This axle stands still inside a hub motor and carries the wheel of an indoor robot; 400 a year, two in each. Distances run outward from the arm's outer face. The arm, 16 mm thick, holds it in a 16 mm seat, and a 12 mm wide clamp bar presses from below, 6 mm from the axis. A 6003 bearing (17 mm bore) sits at 14 to 24 mm and a 6001 (12 mm bore) at 44 to 52 mm, with a 0.8 mm wave washer on its inner side. Between them the stator's hub, with a 20 mm bore, takes 27 to 41 mm and a 6 × 6 × 12 key.

The motor's 6.5 mm cable comes in from the arm's side, and its cores must leave at 31 mm to both sides, where the stator's hub has notches 8 mm wide, from 27 to 35 mm. The wheel may carry 559 N at 35.5 mm, and the motor peaks at 13 N m.

The cable can't cross anything that turns, so the axle is hollow: an 8 mm bore from the arm's end, met at 31 mm by a 7 mm cross hole whose two ends let the cores out. Bending is greatest at the arm's face, 559 N × 35.5 mm = 20 N m. Just inside it, the bore and the flat for the clamp leave about 310 mm³, so bending gives at most 64 MPa. The motor's 13 N m goes to the clamp through the same section, and adds about 30 MPa of shear where the flat leaves a wall of 2 mm beside the bore. Together that is √(64² + 3 × 30²) = 82 MPa, and plain C45 is ample.

It is turned from both ends, 68 mm long. A 22 mm collar between 24 and 27 mm stops the inner bearing on one side and the stator on the other. Towards the outer end the steps fall to 20, 18 and 12 mm, so everything goes on in order, and the 18 mm shoulder backs the wave washer. The bearing seats are 12 µm under size, because the inner rings stand still and the washer must be able to push one along. The stator's seat is 0.04 mm over, for a press fit.

A milled flat under the clamp stops rotation. The keyseat is cut a quarter turn from the cross hole, so they don't weaken the same side.

CAD program (CadQuery, mm):

```python
"""Axle."""

import math
import cadquery as cq

ARM_T = 16
CLAMP_W = 12
AXLE_D, AXLE_PLAY, AXLE_BORE, AXLE_BORE_END, AXLE_FLAT, AXLE_LEAD_HOLE, AXLE_LEAD_U = 16, 0.04, 8, 35, 6, 7, 31
AXLE_FLAT_L = CLAMP_W + 0.4
INNER_BEARING, OUTER_BEARING = (17, 35, 10, 22.8), (12, 28, 8, 17.1)  # 6003 and 6001: bore, outside, width, inner ring
INNER_BEARING_U, OUTER_BEARING_U, WAVE_WASHER = 14, 44, (12.2, 17, 0.8)  # the washer as fitted
AXLE_COLLAR_D, STATOR_BORE, STATOR_HUB_U, KEY, KEY_DEPTH = 22, 20, (27, 41), (6, 12), 3.5
LEAD_IN = 0.5


def tan(angle):
    return math.tan(math.radians(angle))


def chamfered(steps):
    """A stepped shaft from its end, given as (diameter, from, to); each step starts with a chamfer."""
    points = []
    for d, start, end in steps:
        way = math.copysign(0.3, end - start)
        points += [(d / 2 - 0.3, start), (d / 2, start + way), (d / 2, end)]
    return points


INNER_BEARING_END, OUTER_BEARING_END = INNER_BEARING_U + INNER_BEARING[2], OUTER_BEARING_U + OUTER_BEARING[2]
SEAT_PLAY = 0.012
STATOR_FIT = 0.04
WASHER_U = OUTER_BEARING_U - WAVE_WASHER[2]
AXLE_INNER = chamfered([(AXLE_D - AXLE_PLAY, -ARM_T, 0), (INNER_BEARING[0] - SEAT_PLAY, 0, INNER_BEARING_END), (AXLE_COLLAR_D, INNER_BEARING_END, STATOR_HUB_U[0])])
AXLE_OUTER = chamfered([(OUTER_BEARING[0] - SEAT_PLAY, OUTER_BEARING_END, WASHER_U), (WAVE_WASHER[1] + 1, WASHER_U, STATOR_HUB_U[1] + 1),
                        (STATOR_BORE + STATOR_FIT, STATOR_HUB_U[1] + 1, STATOR_HUB_U[0])])

key_seat = (
    cq.Workplane("XZ", origin=(0, STATOR_BORE / 2 - KEY_DEPTH, sum(STATOR_HUB_U) / 2))
    .slot2D(KEY[1], KEY[0], 90)  # DIN 6885 A
    .extrude(-KEY[0])
)

# the clamp lies in this flat
flat = cq.Workplane(origin=(0, -AXLE_D, -ARM_T / 2)).box(
    2 * AXLE_D, AXLE_D - AXLE_FLAT, AXLE_FLAT_L, centered=(True, False, True)
)

# the phase cores leave by one end of this hole, the sensors' cores by the other
lead_hole = (
    cq.Workplane("YZ", origin=(0, 0, AXLE_LEAD_U))
    .circle(AXLE_LEAD_HOLE / 2)
    .extrude(AXLE_COLLAR_D, both=True)
)

point = AXLE_BORE_END + AXLE_BORE / 2 / tan(59)
axle = (
    cq.Workplane("XZ")
    .polyline([(AXLE_BORE / 2 + LEAD_IN, -ARM_T), *AXLE_INNER, *AXLE_OUTER[::-1], (0, OUTER_BEARING_END), (0, point), (AXLE_BORE / 2, AXLE_BORE_END), (AXLE_BORE / 2, LEAD_IN - ARM_T)])
    .close()
    .revolve(360, (0, 0, 0), (0, 1, 0))
    .cut(flat)
    .cut(key_seat)
    .cut(lead_hole)
)

result = axle
```
